The C of our angiography stand has a white plastic lining on its inside face. We want a coloured band down the middle of it, for looks only.

Take the C's centre as datum, with angles measured from the horizontal. The lining is a cylinder of 900 mm radius, 350 mm wide, running from 48.5° below to 47.5° above. A cable port of 60 mm diameter opens through it at 25° above, centred 85 mm to one side of the middle line, and must stay open. A steel plate bridges the lining there. Over the middle of the face its outer side lies between 891 and 895 mm from the centre, so the band has to pass beneath it.

The band carries no load. It is wiped with disinfectant after each case and must not lift at its ends. We need 300 a year.

The port decides the width. Its near edge is 85 − 30 = 55 mm from the middle line, so a band 110 mm wide, centred, just reaches it and needs no cut-out.

I use 2 mm beige ABS sheet, coloured through so that wiping cannot wear the colour off. On the 900 mm lining its inner face lies at 898 mm, 3 mm or more from the bridging plate.

The strip is about 1.49 m long. It is cut flat from sheet and sprung into the lining cold, with no form. The face is hollow, so a strip that wants to straighten presses its ends against the lining; it is the middle that would come away, and the whole length is held down until the glue has set. The bend strains the strip's faces by 1/899, or 0.11%, which at 2300 MPa for ABS is about 2.6 MPa, and the face that is wiped is the one in compression. The moment left for the glue near each end is 2300 × (110 × 2³ / 12) / 899 = 188 N·mm, or 0.19 N·m across the 110 mm width, which is little.

It stops 0.5° short of the lining at each end, about 8 mm, so its ends are backed by the lining and not exposed at its edge. There are no holes; adhesive holds the whole face.

The model, in build123d:

```python
"""Arc strip."""

import math
from build123d import *

ARC_INNER = 900
LINER_TOP, LINER_BOTTOM, STRIP_WIDTH = 47.5, -48.5, 110
Y = Vector(0, 1, 0)


def sin(angle): return math.sin(math.radians(angle))


def tan(angle): return math.tan(math.radians(angle))


def rectangle(x0, x1, y0, y1, r=0): return [(x0, y0, r), (x1, y0, r), (x1, y1, r), (x0, y1, r)]


def path(points, radii, closed=False):
    """Straights through the points, joined by arcs."""
    points, runs = [Vector(*p) for p in points], []
    for k, (p, r) in enumerate(zip(points, radii)):
        if r and (closed or 0 < k < len(points) - 1):
            a, b = (points[k - 1] - p).normalized(), (points[(k + 1) % len(points)] - p).normalized()
            half = a.get_angle(b) / 2
            runs.append((p + a * (r / tan(half)), p + (a + b).normalized() * (r / sin(half) - r), p + b * (r / tan(half))))
        else:
            runs.append((p,))
    edges = []
    for k, run in enumerate(runs):
        edges += [Edge.make_three_point_arc(*run)] if len(run) == 3 else []
        after = runs[(k + 1) % len(runs)][0]
        if (closed or k < len(runs) - 1) and (after - run[-1]).length > 1e-6:
            edges.append(Edge.make_line(run[-1], after))
    return Wire(edges)


def area(points): return sum(a[0] * b[1] - a[1] * b[0] for a, b in zip(points, [*points[1:], points[0]])) / 2


def outline(points, *cells):
    """A sketch from corners (x, y) or (x, y, radius), less its cells."""
    wires = [path([p[:2] for p in row], [p[2] if len(p) > 2 else 0 for p in row], True) for row in (q if area(q) > 0 else q[::-1] for q in (points, *cells))]
    return Face(wires[0], wires[1:])


def about_arc(sketch, start, end):
    """A sketch in radius and y, revolved about the isocentre from one angle up to another."""
    return Solid.revolve(sketch.moved(Rot(0, -start, 0)), end - start, Axis((0, 0, 0), -Y))


with BuildPart() as piece:
    add(about_arc(outline(rectangle(ARC_INNER - 2, ARC_INNER, -STRIP_WIDTH / 2, STRIP_WIDTH / 2)), LINER_BOTTOM + 0.5, LINER_TOP - 0.5))

result = piece.part
```
